We need 1,800 guide rails a year for the moving half of a ball-guided stage. Measure from the edge where the rail's seat meets its back. The seat bears on an aluminium carriage, and so does the back of one rail in each stage. The other rail's back bears on a 0.5 mm steel strip, which three M3 set screws press toward the balls to preload them, 3.4 mm from the seat, at the middle and 15.2 mm either side.

M2.5 screws come through the seat, 2.4 mm from the back, at the middle and 19 mm either side. A row of eight 4 mm balls runs along the rail with its centres 7.35 mm from the back and 3.4 mm from the seat. The outermost ball runs out to 20.9 mm from the rail's middle. The opposite rail and a 1.6 mm ball cage need the room beyond 6.4 mm from the back.

The row must carry load up, down and sideways, and one ball may press with 140 N along its line of contact. At assembly the balls enter from the ends. End plates leave 50.8 mm of length, and the base lies 7.7 mm from the seat. The stage is greased but has no seals.

A 4 mm ball pressed on a flat flank with 140 N gives about 4,500 MPa, which only hardened steel bears. I use 16MnCr5, milled, case-hardened all round so that it stays straight, then ground. Only the screw holes are stopped off with paste before carburising, because a case would make such fine threads brittle.

The bar is 50 x 6.35 x 6.8 mm. A 90° groove takes load in every direction asked for, through flanks at 45°. It is centred 3.4 mm from the seat, which is half the height. A relief 1.5 mm wide at its root gives the grinding wheel a way out; the ball would rest on the flanks without it too. Cones at both ends lead the balls in.

The three M2.5 threads are blind, with 4.5 mm of thread. At 2.4 mm from the back they leave 0.85 mm of steel between hole and groove relief, so they cannot move any nearer to the balls.

The model, in FreeCAD:

```python
"""Outer rail."""

import math
import FreeCAD as App
import Part
from FreeCAD import Vector

PITCH = {2: 0.4, 2.5: 0.45, 3: 0.5, 6: 1.0}
BALL_D = 4.0
BALL_Y, BALL_Z = 17.65, 10.1
RAIL_GAP = 2.0
VEE_DEEP = BALL_D / 2 / math.sin(math.radians(45)) - RAIL_GAP / 2
RELIEF_W, RELIEF_DEEP = 1.5, 1.85
FLARE_OUT, FLARE_DEEP = 1.1, 0.8  # a cone beyond each end of a groove leads the balls in over 0.6
ROOF = 13.5
CHANNEL_Y = 25.0
OUTER_PITCH = 19.0
OUTER_Y = 22.6
OUTER_X = (-OUTER_PITCH, 0, OUTER_PITCH)
OUTER_RAIL = (50.0, CHANNEL_Y - BALL_Y - RAIL_GAP / 2, 6.8, ROOF - BALL_Z, CHANNEL_Y - OUTER_Y, OUTER_X)
RAIL_THREAD = 4.5


def drill(shape, mouths, outward, d, depth):
    """Holes of one size, from their mouths on a face that looks outward."""
    inward = outward * -1
    return shape.cut([Part.makeCylinder(d / 2, depth, mouth, inward) for mouth in mouths])


def tap_room(d):
    """The drill runs this far past the end of a blind thread."""
    return 1.6 * PITCH[d]


def blind_thread(shape, mouths, outward, d, depth):
    shape = drill(shape, mouths, outward, d, depth)
    return drill(shape, mouths, outward, d - PITCH[d], depth + tap_room(d))


def rail(length, width, height, groove, screw_y, screw_x):
    """A guide rail: seat on z = 0, back on y = 0, a 90 degree groove with a root relief toward +y."""
    flank = VEE_DEEP - RELIEF_W / 2
    lower = [(width, -VEE_DEEP), (width - flank, -RELIEF_W / 2), (width - RELIEF_DEEP, -RELIEF_W / 2)]
    profile = [(0, 0), (width, 0)]
    profile += [(y, groove + z) for y, z in lower]
    profile += [(y, groove - z) for y, z in reversed(lower)]
    profile += [(width, height), (0, height), (0, 0)]
    wire = Part.makePolygon([Vector(-length / 2, y, z) for y, z in profile])
    bar = Part.Face(wire).extrude(Vector(length, 0, 0))

    flare = VEE_DEEP + FLARE_DEEP
    for end in (-1, 1):
        mouth = Vector(end * (length / 2 + FLARE_OUT), width, groove)
        bar = bar.cut(Part.makeCone(flare, 0, flare, mouth, Vector(0, -1, 0)))

    return blind_thread(bar, [Vector(x, screw_y, 0) for x in screw_x], Vector(0, 0, -1), 2.5, RAIL_THREAD)


result = rail(*OUTER_RAIL)
Part.show(result)
```
